- Hangs a row camera under the floor of a control box, so that its aim can be set by hand.
- Above: one M8 bolt through the floor, with its lock nut (9.2 mm high) below the bracket. The camera pans about it.
- Camera: 0.7 kg, 96 mm wide and 70 mm high, with an M6 thread in the middle of each side. These form the tilt axis, 30 mm from the camera's back. A plug stands 12 mm out of the back.
- Setting: 37° of pan and 55° of tilt from straight down.
- Jolts of 5 g, rain and dust.
- 20 a year.

Two axes are wanted, and a U-shaped strap gives both: its back pans about the M8 bolt, and the camera tilts between its legs. At 20 a year I laser-cut it from 3 mm S235 and fold it twice.

The legs stand 96 mm apart inside, so the side screws clamp the camera without bending them. The tilt axis lies 80 mm below the floor. The camera's back corners swing at 46 mm radius and the nut takes 12 mm with the bracket's back, which leaves room for the plug and its lead.

The strap is 36 mm wide and ends 15 mm past the tilt screws. A 5 g jolt is 34 N; sideways on both legs that gives about 25 MPa.

The legs are nearly as long as the gap between them, so the second bend needs a gooseneck punch.

CAD program (build123d, mm):

```python
"""Camera bracket."""

from functools import cache
from build123d import *

X = Vector(1, 0, 0)
Z = Vector(0, 0, 1)
SIDES = (1, -1)  # left, right
ON_BASE = (Align.CENTER, Align.CENTER, Align.MIN)
STRIP = 3
CLEAR = {3: 3.4, 4: 4.5, 5: 5.5, 6: 6.6, 8: 9, 10: 11, 12: 13, 20: 20.5}
CAMERA = (96, 70, 65)
CAMERA_DROP = 80
CAMERA_BRACKET = (36, 15)


def at(origin, along=Z, across=None):
    """A place whose Z points along, and whose X points across."""
    return Location(Plane(origin, x_dir=across, z_dir=along))


def holes(mouths, along, diameter, depth):
    with Locations(*[at(mouth, along) for mouth in mouths]):
        Cylinder(diameter / 2, depth, align=ON_BASE, mode=Mode.SUBTRACT)


def through(points, diameter, thickness, z=0):
    holes([(x, y, z) for x, y in points], Z, diameter, thickness)


def block(width, length, z0, z1, corner=0, centre=(0, 0), mode=Mode.ADD):
    with BuildSketch(Plane.XY.offset(z0)) as outline:
        with Locations(centre):
            RectangleRounded(width, length, corner) if corner else Rectangle(width, length)
    extrude(outline.sketch, z1 - z0, mode=mode)


def band(start, heading, moves, thickness):
    """The section of a folded strip, which lies left of its path. A move is a length, or (angle, inner radius)."""
    point, heading, edges = Vector(start), Vector(heading), []
    first = (point, point + heading.rotate(Axis.Z, 90) * thickness)
    for move in moves:
        left = heading.rotate(Axis.Z, 90)
        if isinstance(move, tuple):
            angle, radius = move
            centre = point + left * (radius + thickness if angle > 0 else -radius)
            edges += [Edge.make_three_point_arc(*[centre + (point + left * side - centre).rotate(Axis.Z, angle * part) for part in (0, 0.5, 1)]) for side in (0, thickness)]
            point, heading = centre + (point - centre).rotate(Axis.Z, angle), heading.rotate(Axis.Z, angle)
        else:
            edges += [Edge.make_line(point + left * side, point + left * side + heading * move) for side in (0, thickness)]
            point += heading * move
    return Face(Wire.combine(edges + [Edge.make_line(*first), Edge.make_line(point, point + heading.rotate(Axis.Z, 90) * thickness)])[0])


def fold(start, end, thickness, heights, way=1, radius=None, wider=0):
    """A wall folded up (way 1) or down (-1) from the edge start to end of a sheet that lies left of it, on Z = 0.

    heights: the wall's outside height, or (distance along the edge, height) for each corner of its rim. wider: how far it reaches past each end, to close a corner.
    """
    start, end, radius = Vector(start), Vector(end), radius or thickness
    along, length, root = (end - start).normalized(), (end - start).length, radius + thickness
    out = along.cross(Z)
    extrude(Plane(start, x_dir=out, z_dir=-along) * band((0, 0), (1, 0), [(90 * way, radius)], thickness), length, along)
    rim = heights if isinstance(heights, list) else [(-wider, heights), (length + wider, heights)]
    corner = start + out * radius + Z * (thickness if way < 0 else 0)
    wall = Wire.make_polygon([corner + along * u + Z * way * h for u, h in [(rim[0][0], root), *rim, (rim[-1][0], root)]])
    extrude(Face(wall), thickness, out)


def side_holes(width, ys, z, diameter, thickness):
    for s in SIDES:
        holes([(s * width / 2, y, z) for y in ys], -s * X, diameter, thickness)


@cache
def make_camera_bracket():
    """Drawn on its back. It pans about its bolt, and the camera tilts between its legs"""
    with BuildPart() as bracket:
        x, y = CAMERA[0] / 2 - STRIP, CAMERA_BRACKET[0] / 2
        block(2 * x, 2 * y, 0, STRIP)
        for s in SIDES:
            fold((s * x, -s * y), (s * x, s * y), STRIP, CAMERA_DROP + CAMERA_BRACKET[1])
        side_holes(CAMERA[0] + 2 * STRIP, [0], CAMERA_DROP, CLEAR[6], STRIP)
        through([(0, 0)], CLEAR[8], STRIP)
    return bracket.part


result = make_camera_bracket()
```
